A robot vacuum cleaner parks over a dock whose two sprung contacts press up against its underside and feed it 19 V at 0.6 A; this part is one of the robot's two contact faces, and 200,000 are needed a year. It lies on a raised seat of 11.8 × 15.4 mm, from which the plastic floor is 3 mm thick to its inner face, and two slots of 9.6 × 1.2 mm pass through the floor, centred 8.6 mm ahead of and behind the middle of the seat. Inside, over the front slot, a lead comes down with a standard push-on receptacle for a 2.8 × 0.5 mm blade; the outside meets household dust and damp floors, and the part must stay tight through years of docking.

One piece can be contact, fixing and terminal at once, which saves a solder joint and a screw. The receptacle wants a blade 0.5 mm thick, so the whole part is 0.5 mm strip. I take C260 brass, which conducts well and bends without cracking at an inside radius of one thickness, and plate it with nickel against tarnish.

The plate is 11.8 mm wide and 18 mm long over its bends. A 9 mm tab at each end passes through its slot and is folded 3.5 mm inward over the floor, so it bears on about 2.5 mm of plastic beyond the slot.

The front tab is divided by two 1 mm gaps. Its outer fingers, 2.1 mm wide, fold over like the rear tab. The middle stays upright as the 2.8 mm blade, 8 mm above the floor's inner face, with its corners cut back 0.6 mm to find the receptacle. At this volume a progressive die makes the blank and the first bends; the final fold is made on the chassis.

The model, in build123d:

```python
"""Charging pad."""

import functools
import math
from build123d import *

WALL = 2.0
DRAFT = 1.0
BELLY = 10
FLOOR = BELLY + WALL
PAD_W = 11.8
PAD_L = 18
PAD_T = 0.5
PAD_TAB, PAD_FOLD, PAD_CORNER, PAD_Z = 9, 3.5, 1.2, BELLY - 1
PAD_STRAIGHT = FLOOR - PAD_Z + PAD_FOLD + (math.pi * 0.75 - 3) * PAD_T  # a tab's height before it is folded
PAD_BLADE, PAD_SLIT, PAD_POINT = (2.8, 8), 1, 0.6  # a DIN 46244 blade 2.8 x 0.5 between two fingers of the front tab
CUT = Mode.SUBTRACT


def poly(points, r=0):
    """A polygon, with one radius for all corners or one for each."""
    with BuildSketch() as s:
        with BuildLine():
            Polyline(*points, close=True)
        make_face()
        radii = r if isinstance(r, list) else [r] * len(points)
        for radius in sorted(set(radii) - {0}):
            corners = [Vector(p) for p, q in zip(points, radii) if q == radius]
            fillet([v for v in s.vertices() if any((Vector(v) - c).length < 1e-4 for c in corners)], radius)
    return s.sketch


def rect(x0, x1, y0, y1, r=0):
    return poly([(x0, y0), (x1, y0), (x1, y1), (x0, y1)], r)


def centred(w, h, r=0, at=(0, 0)):
    return rect(at[0] - w / 2, at[0] + w / 2, at[1] - h / 2, at[1] + h / 2, r)


def rise(sketch, z0, z1, draft=DRAFT, mode=Mode.ADD, on=Plane.XY):
    """Extrudes a sketch from z0 to z1, up or down; it narrows by the draft as it goes."""
    way = on.z_dir * math.copysign(1, z1 - z0)
    faces = [on.offset(z0) * f for f in (sketch if isinstance(sketch, list) else sketch.faces())]
    extrude([f if f.normal_at().dot(way) > 0 else -f for f in faces], abs(z1 - z0), taper=draft, mode=mode)


def across(sketch, x0, x1, mode=Mode.ADD, draft=0):
    """Extrudes a side view (y, z) along x."""
    rise(sketch, x0, x1, draft, mode, Plane.YZ)


def along(sketch, y0, y1, mode=Mode.ADD, draft=0):
    """Extrudes a front view (x, z) along y."""
    rise(sketch, -y0, -y1, draft, mode, Plane.XZ)


def charging_pad(folded):
    """A plate on z = 0 with a tab at each end, which is folded over inside the chassis."""
    t, y, grip, (blade, high) = PAD_T, PAD_L / 2, FLOOR - PAD_Z, PAD_BLADE
    if folded:
        leg = [(y, -t), (y, grip + t), (y - PAD_FOLD, grip + t), (y - PAD_FOLD, grip), (y - t, grip), (y - t, 0)]
        radii = [2 * t, 2 * t, 0, 0, t, t]
    else:
        leg, radii = [(y, -t), (y, PAD_STRAIGHT), (y - t, PAD_STRAIGHT), (y - t, 0)], [2 * t, 0, 0, t]
    with BuildPart() as p:
        across(poly(leg + [(-a, b) for a, b in leg[::-1]], radii + radii[::-1]), -PAD_TAB / 2, PAD_TAB / 2)
        rise(centred(PAD_W, PAD_L - 4 * t, PAD_CORNER), -t, 0, 0)
        rise(centred(blade + 2 * PAD_SLIT, PAD_L, at=(0, -y)), grip - 1, grip + high, 0, CUT)
        edge = [(blade / 2, grip - 1), (blade / 2, grip + high - PAD_POINT), (blade / 2 - PAD_POINT, grip + high)]
        along(poly(edge + [(-a, b) for a, b in edge[::-1]]), -y, t - y)
    return p.part


@functools.cache
def make_charging_pad():
    return charging_pad(True)


result = make_charging_pad()
```
